Every motor needs its ratings and serial number where a fitter can read them with the motor installed. The place is the side of the painted aluminium frame.

That side isn't flat: it is crowned to a radius of 135 mm about an axis parallel to the shaft. The frame is 75.5 mm long. Between the innermost grooves in its side there are 38 mm of smooth surface, measured up the side. The information mustn't bridge a groove, where oil would creep in behind.

The surface reaches about 95 °C and sees oil mist and wiping. Nothing may be drilled, since the housing is sealed to IP65 and its wall is thin. Plan for 12,000 a year, each with its own number.

With no holes allowed, the plate has to stick on, and each needs its own print. Self-adhesive polyester does both, stands oil and wiping, and is cut on a simple steel-rule die.

It measures 30 mm along the motor and 25 mm up the side. That leaves about 6.5 mm of smooth paint above and below before the nearest groove, so small errors in placing don't matter.

The crown is what could lift it. Over 25 mm, a radius of 135 mm falls away by 25² / (8 × 135) = 0.58 mm from the middle to the edges. A stiff flat plate would pull at its glue there, and more so when hot. The film is therefore only 0.2 mm thick. It is supplied flat and bends to the frame's radius as it is pressed on. That strains it by only 0.2 / (2 × 135) = 0.07%, so it takes no set, but its spring is far too weak to lift the glue.

CAD program (FreeCAD, mm):

```python
"""Nameplate. It follows the crown of the frame's side; its back touches z = 0, and its length lies along x."""

import math
import FreeCAD as App
import Part
from FreeCAD import Vector

CROWN_R = 135
LABEL_T = 0.2
NAMEPLATE = (30, 25)


def polar(radius, angle):
    y = radius * math.cos(math.radians(angle))
    z = radius * math.sin(math.radians(angle)) - CROWN_R
    return Vector(-NAMEPLATE[0] / 2, y, z)


sweep = math.degrees(NAMEPLATE[1] / CROWN_R)
start, end = 90 - sweep / 2, 90 + sweep / 2
outer_r = CROWN_R + LABEL_T

profile = Part.Wire([
    Part.Arc(polar(outer_r, start), polar(outer_r, 90), polar(outer_r, end)).toShape(),
    Part.LineSegment(polar(outer_r, end), polar(CROWN_R, end)).toShape(),
    Part.Arc(polar(CROWN_R, end), polar(CROWN_R, 90), polar(CROWN_R, start)).toShape(),
    Part.LineSegment(polar(CROWN_R, start), polar(outer_r, start)).toShape(),
])
plate = Part.Face(profile).extrude(Vector(NAMEPLATE[0], 0, 0))

result = plate
Part.show(result)
```
